Between the two end castings of a servo motor, this body holds the stator, takes its 10.2 Nm peak torque and passes most of 160 W of heat to 40 °C air, running at about 110 °C. From its front face, the 90.09 mm stator stack lies at 28.6 to 79.4 mm, potting resin fills the bore from 19.6 to 89.4 mm, and the rear casting's face is at 95.6 mm; the spigots are 88.94 mm across and 7 mm long in front, 89.94 mm and 5 mm behind. M4 screws enter in front at (±26, 44.7) mm and its quarter turns, and behind at (±26, -44.7) and (±44.7, 26); 3 mm pins sit at (15, -45.8) in front and (-18, -44.6) behind, M8 bolts and their key pass outside on a 115 mm circle at 45 degrees, and 6,000 bodies are needed a year within 110 mm square.

The section is the same from end to end, so I extrude it in 6063-T6, which conducts heat well, and saw it to length. The die leaves an 88 mm bore. One chucking then opens it to 89 mm in front and 90 mm for the stator, so that both spigots and the stack share an axis. The 0.5 mm step between them stops the stack at 28.6 mm.

The outside is 98.3 mm square, with corners hollowed to a 9.6 mm radius about the bolts. That leaves 2.8 mm of wall at the corners, and flats thick enough for the M4 threads. At 110 °C the 0.036 m² of outside gives still air only about 38 W, at 15 W/m²K, so there the body misses its brief. A fan must blow across it at about 8 m/s: at some 40 W/m²K the air then takes 100 W. The other 60 W leaves through the end castings, mostly the front one, so the machine must offer a metal face that carries it off. Without a fan that face would have to take about 120 W, which the buyer must first agree to.

The stack is a shrink fit with 0.09 mm of interference. Aluminium outgrows it by about 0.001 mm per degree, so the fit lets go near 108 °C. Four pockets, 1.5 mm deep and 5 mm long, therefore fill with resin and key the stator: 56 N each at peak torque, about 7.5 MPa.

CAD program (build123d, mm):

```python
"""Housing tube."""

from math import cos, radians, sin, tan
from build123d import *

FRAME = 98.3
FLANGE_T = 9.4
HALF = FRAME / 2
LEAD_IN = 0.5
TIE_NEAR, TIE_FAR = 26, 44.7  # M4 screws that hold the end castings
TIE_THREAD_L = 10.5
TIE_DRILL_L = 13
FRONT_DOWEL = (15, -45.8)
REAR_DOWEL = (-18, -44.6)
DOWEL_D = 3
DOWEL_DEPTH = 4.5
TAP_DRILL = {2: 1.6, 2.5: 2.05, 3: 2.5, 4: 3.3, 6: 5}
TUBE_END_X = 105
TUBE_L = TUBE_END_X - FLANGE_T
RIB_EDGE, RELIEF_AT, RELIEF_R = 30.1, 31, 9.6
GROOVE_FROM, GROOVE_AT, GROOVE_TO, GROOVE_DEPTH = 11.4, 18, 22, 3
FRONT_BORE = 89
STATOR_BORE = 90
ANCHORS, ANCHOR_X, ANCHOR_W, ANCHOR_D, ANCHOR_DEPTH = 4, 91.5, 5, 16, 1.5  # pockets that key the potting
ANCHOR_R = (STATOR_BORE - ANCHOR_D) / 2 + ANCHOR_DEPTH
STACK_X = 38


def spun(point, angle):
    """A point (x, y, ...) turned about the origin."""
    x, y, *rest = point
    c, s = cos(radians(angle)), sin(radians(angle))
    return (x * c - y * s, x * s + y * c, *rest)


def mirrored(half):
    """An outline from its right half."""
    return half + [(-x, *rest) for x, *rest in reversed(half)]


def corner_arc(before, corner, after, radius):
    """Start, middle and end of the arc that rounds a corner."""
    back, ahead = (before - corner).normalized(), (after - corner).normalized()
    half_angle = radians(back.get_angle(ahead)) / 2
    reach = radius / tan(half_angle)
    middle = corner + (back + ahead).normalized() * (radius / sin(half_angle) - radius)
    return corner + back * reach, middle, corner + ahead * reach


def outline(corners, plane=Plane.XY):
    """A sketch through corners (x, y) or (x, y, radius)."""
    points = [Vector(c[0], c[1]) for c in corners]
    arcs = [
        corner_arc(points[k - 1], points[k], points[(k + 1) % len(points)], c[2]) if len(c) > 2 else (points[k],)
        for k, c in enumerate(corners)
    ]
    with BuildSketch(plane) as sketch:
        with BuildLine():
            for k, arc in enumerate(arcs):
                Line(arcs[k - 1][-1], arc[0])
                if len(arc) > 1:
                    ThreePointArc(*arc)
        make_face()
    return sketch.sketch


def half_section(corners):
    """A sketch through (radius, z), to be revolved about z."""
    return outline(corners, Plane.XZ)


def hole_section(d, depth):
    """A blind hole that enters at z = 0 and ends in the drill's point."""
    return half_section([(0, 0), (d / 2, 0), (d / 2, -depth), (0, -depth - 0.18 * d)])


def blind_hole(d, depth):
    with BuildPart() as hole:
        revolve(hole_section(d, depth), Axis.Z)
    return hole.part


def tapped_hole(d, thread_length, drill_length):
    with BuildPart() as hole:
        revolve(hole_section(TAP_DRILL[d], drill_length), Axis.Z)
        Cylinder(d / 2, thread_length, align=DOWN)
    return hole.part


def underside(points, z):
    """Places on a face that looks toward -z."""
    return [Pos(x, y, z) * Rot(180, 0, 0) for x, y in points]


UP = (Align.CENTER, Align.CENTER, Align.MIN)
DOWN = (Align.CENTER, Align.CENTER, Align.MAX)
QUARTERS = (0, 90, 180, 270)
FRONT_TIES = [spun((side * TIE_NEAR, TIE_FAR), angle) for angle in QUARTERS for side in (1, -1)]
REAR_TIES = mirrored([(TIE_NEAR, -TIE_FAR), (TIE_FAR, TIE_NEAR)])
CORNER_RELIEF = [
    (HALF, RIB_EDGE, 0.8), (HALF - 3.5, RELIEF_AT, 3), (RELIEF_AT, RELIEF_AT, RELIEF_R),
    (RELIEF_AT, HALF - 3.5, 3), (RIB_EDGE, HALF, 0.8),
]


def tube_outline():
    groove = [(HALF, GROOVE_FROM, 1.5), (HALF - GROOVE_DEPTH, GROOVE_AT, 1.5), (HALF, GROOVE_TO, 1)]
    upper = groove + CORNER_RELIEF
    return mirrored([(x, -y, r) for x, y, r in reversed(upper)] + upper)


shoulder = STACK_X - FLANGE_T
with BuildPart() as tube:
    extrude(outline(tube_outline()), TUBE_L)
    # Front register, and the stator's seat behind its shoulder
    revolve(half_section([
        (0, 0), (FRONT_BORE / 2 + LEAD_IN, 0), (FRONT_BORE / 2, 1), (FRONT_BORE / 2, shoulder), (STATOR_BORE / 2, shoulder),
        (STATOR_BORE / 2, TUBE_L - 1), (STATOR_BORE / 2 + LEAD_IN, TUBE_L), (0, TUBE_L),
    ]), Axis.Z, mode=Mode.SUBTRACT)
    with Locations((0, 0, ANCHOR_X - FLANGE_T)), PolarLocations(ANCHOR_R, ANCHORS):
        Cylinder(ANCHOR_D / 2, ANCHOR_W, align=UP, mode=Mode.SUBTRACT)
    with Locations(*underside(FRONT_TIES, 0), *[Pos(x, y, TUBE_L) for x, y in REAR_TIES]):
        add(tapped_hole(4, TIE_THREAD_L, TIE_DRILL_L), mode=Mode.SUBTRACT)
    with Locations(*underside([FRONT_DOWEL], 0), Pos(*REAR_DOWEL, TUBE_L)):
        add(blind_hole(DOWEL_D, DOWEL_DEPTH), mode=Mode.SUBTRACT)

result = tube.part
```
